Design the floating member of a pneumatic compensation unit, 600 a year. Its joint with the tool flange is the datum: a 36 mm collar, M5 screws on a 20 mm square reaching 6.7 mm in, and 4 mm dowels at y = ±13 standing 5.5 mm proud. The cover's lip lies from 2 mm below to 5.5 mm above the datum, with a 42 mm rounded-square opening; above it is a 64 mm rounded-square pocket, closed by the housing at 13.5 mm. The body slides there in grease, 3 mm each way and up to 12° in twist. Two 90° cones on 10.94 mm stems at y = ±20 centre it, their 3 mm tips seating at 6.5 mm and lifting 4.3 mm, with up to 250 N each. Two 8 mm feet at x = ±20 must clamp it by dry friction, and can wander 6 mm over it. An 8.5 mm bore on the axis must stay open throughout.

Cones that strike the same seats every cycle call for a hard surface, so this is 16MnCr5, turned and milled soft, with the head case hardened and the faces and seats ground.

The head is 58 mm across and 7.94 mm thick, which leaves 3 mm all round and 0.06 mm of end play. The neck is 36 mm. The 90° seats are 16.9 mm wide at the mouth, so the lifted cones stay inside them and end the twist.

Grease would spoil the clamping. The feet therefore land on 23 mm faces sunk 0.5 mm, out of reach of the greased housing, each bordered by a 1.5 mm wide trap that runs out at the rim. The lands are centred at x = ±22, and the feet stay 1 mm inside them at the worst offset.

The dowel holes are blind and 6.5 mm deep, which keeps about 2.2 mm of steel under the cone flanks. A 15 mm rounded-square window keeps the centre bore clear.

CAD program (CadQuery, mm):

```python
"""Compensation body."""

from math import cos, radians, sin, sqrt, tan
import cadquery as cq

BREAK = 0.3
EDGE = 0.5
DRILL_POINT = 140
PITCH = {4: 0.7, 5: 0.8, 6: 1}
TAP_ROOM = 1.5  # core hole beyond a blind thread
PIN_D = 4
SLIP = 0.02  # the mating piece's hole is so much over size
PIN_ROOM = 0.5  # a reamer stops so far short of the drill's point
PISTON_R = 20  # the cones and the clamping feet stand on this radius
CLAMP_D, CLAMP_X, CLAMP_SUNK = 23, 22, 0.5  # dry lands, sunk into the head so that no greased face touches them
TRAP_W, TRAP_DEPTH = 1.5, 1.3  # a groove round each land takes the grease that is wiped off the housing
POCKET_DEPTH = 8
HEAD_D, NECK_D, NECK_H = 58, 36, 5.5
END_PLAY = 0.06
FILM = 0.02
NECK_ROOT_R = 0.5
SEAT_APEX_Z, SEAT_HOLE_D = 5, 3.5
WINDOW, WINDOW_R = 15, 4
TOOL_SCREW = 5
TOOL_SCREW_PITCH = 20
BODY_THREAD_DEPTH = 8
TOOL_PIN_R = 13
BODY_PIN_DEPTH = 6.5  # blind, so that the cone seats above stay whole
BODY_PIN_CORE = (3.7, BODY_PIN_DEPTH + PIN_ROOM)  # as drilled, before grinding
HEAD_Z = NECK_H + FILM
BODY_H = HEAD_Z + POCKET_DEPTH - END_PLAY
SEAT_D = 2 * (BODY_H - SEAT_APEX_Z)
TRAP_D = CLAMP_D + 2 * TRAP_W


def on_circle(pcd, angles):
    return [(pcd / 2 * cos(radians(a)), pcd / 2 * sin(radians(a))) for a in angles]


ISO_ANGLES = (45, 135, 225, 315)
LOCKS_AT = [(0, PISTON_R), (0, -PISTON_R)]
CLAMPS_AT = [(CLAMP_X, 0), (-CLAMP_X, 0)]
TOOL_SCREWS_AT = on_circle(TOOL_SCREW_PITCH * sqrt(2), ISO_ANGLES)
TOOL_PINS_AT = [(0, TOOL_PIN_R), (0, -TOOL_PIN_R)]


def cone_h(d, angle):
    """Height of a cone of that diameter and included angle."""
    return d / 2 / tan(radians(angle / 2)) if angle < 180 else 0


def drilled(*steps, mouth=0, mouth_angle=90, point=DRILL_POINT):
    """A hole into a face, with a chamfered mouth; steps are (diameter, depth), and point 180 is a flat floor."""
    r = steps[0][0] / 2
    outline = [(0, 0), (r + mouth, 0)]
    z = -cone_h(2 * mouth, mouth_angle)
    for d, depth in steps:
        outline += [p for p in ((d / 2, z), (d / 2, -depth)) if p != outline[-1]]
        z = -depth
    outline.append((0, z - cone_h(steps[-1][0], point)))
    return cq.Workplane("XZ").polyline(outline).close().revolve(360, (0, 0, 0), (0, 1, 0))


def tapped(size, depth):
    """A blind metric thread with its core hole."""
    return drilled((size, depth), (size - PITCH[size], depth + TAP_ROOM), mouth=BREAK)


def from_below(hole):
    """The same hole, drilled upward into the underside."""
    return hole.rotate((0, 0, 0), (1, 0, 0), 180)


# Neck and head
body = (
    cq.Workplane("XZ")
    .lineTo(NECK_D / 2 - BREAK, 0)
    .lineTo(NECK_D / 2, BREAK)
    .lineTo(NECK_D / 2, HEAD_Z - NECK_ROOT_R)
    .tangentArcPoint((NECK_D / 2 + NECK_ROOT_R, HEAD_Z), relative=False)
    .lineTo(HEAD_D / 2 - EDGE, HEAD_Z)
    .lineTo(HEAD_D / 2, HEAD_Z + EDGE)
    .lineTo(HEAD_D / 2, BODY_H - EDGE)
    .lineTo(HEAD_D / 2 - EDGE, BODY_H)
    .lineTo(0, BODY_H)
    .close()
    .revolve(360, (0, 0, 0), (0, 1, 0))
)

# Cone seats
body = body.faces(">Z").workplane(origin=(0, 0, BODY_H)).pushPoints(LOCKS_AT).cskHole(SEAT_HOLE_D, SEAT_D, 90)

# Lands for the clamping feet, each inside a grease trap that runs out at the rim
land = drilled((TRAP_D, CLAMP_SUNK), mouth=BREAK, point=180)
for x, y in CLAMPS_AT:
    body = body.cut(land.translate((x, y, BODY_H)))
traps = (
    cq.Workplane("XY")
    .workplane(offset=BODY_H - TRAP_DEPTH)
    .pushPoints(CLAMPS_AT)
    .circle(TRAP_D / 2)
    .circle(CLAMP_D / 2)
    .extrude(TRAP_DEPTH)
)
body = body.cut(traps)

tool_screw = from_below(tapped(TOOL_SCREW, BODY_THREAD_DEPTH))
for x, y in TOOL_SCREWS_AT:
    body = body.cut(tool_screw.translate((x, y, 0)))
tool_pin = from_below(drilled((PIN_D + SLIP, BODY_PIN_DEPTH), BODY_PIN_CORE, mouth=BREAK))
for x, y in TOOL_PINS_AT:
    body = body.cut(tool_pin.translate((x, y, 0)))

window = (
    cq.Workplane("XY")
    .box(WINDOW, WINDOW, BODY_H, centered=(True, True, False))
    .edges("|Z")
    .fillet(WINDOW_R)
)
body = body.cut(window)

result = body
```
